This corner post stands at the front right of an indoor electrical cabinet and, turned half round, at the rear left. Datum: its outer bottom corner; x inward along the front, y inward along the side, z up to 824.

Sills 40 mm high and top rails 28 mm high butt against it at x 28 and y 40. The openings lie between them.

- Front: the flush door, 13 mm thick, shuts on rubber buffers 10 mm wide and 5 mm high at x 34.5, z 138 and 698. The latch cam's tip, at x 34, turns behind the same stop, 19.3 mm from the front.
- Rear: a panel lies 18 mm in, with screws at x 37.
- Side: a panel lies 10 mm in, with screws at y 50.
- Panel screws are 4.2 mm tapping screws at z 79, 305, 531 and 757.

Shelves slide in past the rear post, their edges at x 45. Four posts share 9 kg of lid and panels. We build 3,000 a year.

One shape must be door stop, latch keeper and panel frame, at two corners. I fold it from 1.21 mm steel with five bends, after laser cutting, and it is powder coated with the frame.

The front edge steps in 18 mm and ends in a lip 14 mm wide. The 5 mm buffers on it bring the 13 mm door flush. The lip's back lies at 19.2 mm, just ahead of the cam, which overlaps it by 8 mm. The lip ends at x 42, so a passing shelf clears it by 3 mm.

On the side, a lip 20 mm wide lies 10 mm in and carries the side panel. Both lips have four 3.2 mm pilot holes. At the front corner those for the rear panel stay empty, which is the price of a single shape.

The lips exist only between sill and top rail. Above and below, the post is a plain angle that meets its neighbours flat. Slots of 1.5 mm part the two, so that each folds freely.

The model, in build123d:

```python
"""Right post: the left one mirrored, so that inward along the front is -x here. The origin is the outer bottom corner."""

from math import acos, tan
from build123d import *

SHEET = 1.21
RELIEF = 1.5  # slot beside a flange that ends inside its blank
PILOT = 3.2
BODY_H = 824
STILE, SILL, HEAD = 28, 40, 28  # the frame beside, under and over the door
POST_SIDE = 40
REVEAL, DOOR_LIP = 18, 14  # a shelf passes between the rear posts' lips
SIDE_STEP, SIDE_LIP = 10, 20
OPENING_H = BODY_H - SILL - HEAD
PANEL_ROWS = [-339, -113, 113, 339]  # screws, from the opening's middle
SIDE_SCREW, REAR_SCREW = 10, 9  # from the opening's edge


def left_of(heading):
    return Vector(-heading.Y, heading.X)


def folded(plane, points, t, radius=None):
    """Section of sheet that is bent along the points; the metal lies left of their way."""
    line = [Vector(*p) for p in points]
    ways = [(b - a).normalized() for a, b in zip(line, line[1:])]
    with BuildSketch(plane) as section:
        with BuildLine():
            for offset in (0, t):
                here = line[0] + left_of(ways[0]) * offset
                for corner, before, after in zip(line[1:], ways, ways[1:]):
                    outside = before.cross(after).Z > 0
                    setback = ((radius or t) + t * outside) * tan(acos(before.dot(after)) / 2)
                    start = corner - before * setback + left_of(before) * offset
                    Line(here, start)
                    here = corner + after * setback + left_of(after) * offset
                    TangentArc(start, here, tangent=before)
                Line(here, line[-1] + left_of(ways[-1]) * offset)
            for end in (0, -1):
                Line(line[end], line[end] + left_of(ways[end]) * t)
        make_face()
    return section.sketch


def make_left_post():
    """Front left and rear right corner, with a lip for the door or rear panel and one for the side panel."""
    angle = [(0, POST_SIDE), (0, 0), (STILE, 0)]
    neck = [(0, POST_SIDE - 3), (0, 0), (STILE - 3, 0)]
    lipped = [(SIDE_STEP, POST_SIDE + SIDE_LIP), (SIDE_STEP, POST_SIDE), *angle, (STILE, REVEAL), (STILE + DOOR_LIP, REVEAL)]
    runs = [(neck, 0, BODY_H), (angle, 0, SILL), (angle, BODY_H - HEAD, HEAD), (lipped, SILL + RELIEF, OPENING_H - 2 * RELIEF)]
    rows = [SILL + OPENING_H / 2 + z for z in PANEL_ROWS]
    with BuildPart() as post:
        for path, start, length in runs:
            extrude(folded(Plane.XY.offset(start), path, SHEET), amount=length, dir=(0, 0, 1))
        with Locations(*[Location((SIDE_STEP, POST_SIDE + SIDE_SCREW, z), (0, 90, 0)) for z in rows]):
            Hole(PILOT / 2, SHEET)
        with Locations(*[Location((STILE + REAR_SCREW, REVEAL, z), (90, 0, 0)) for z in rows]):
            Hole(PILOT / 2, SHEET)
    return post.part


left = make_left_post()
with BuildPart() as post:
    mirror(left, about=Plane.YZ)

result = post.part
```
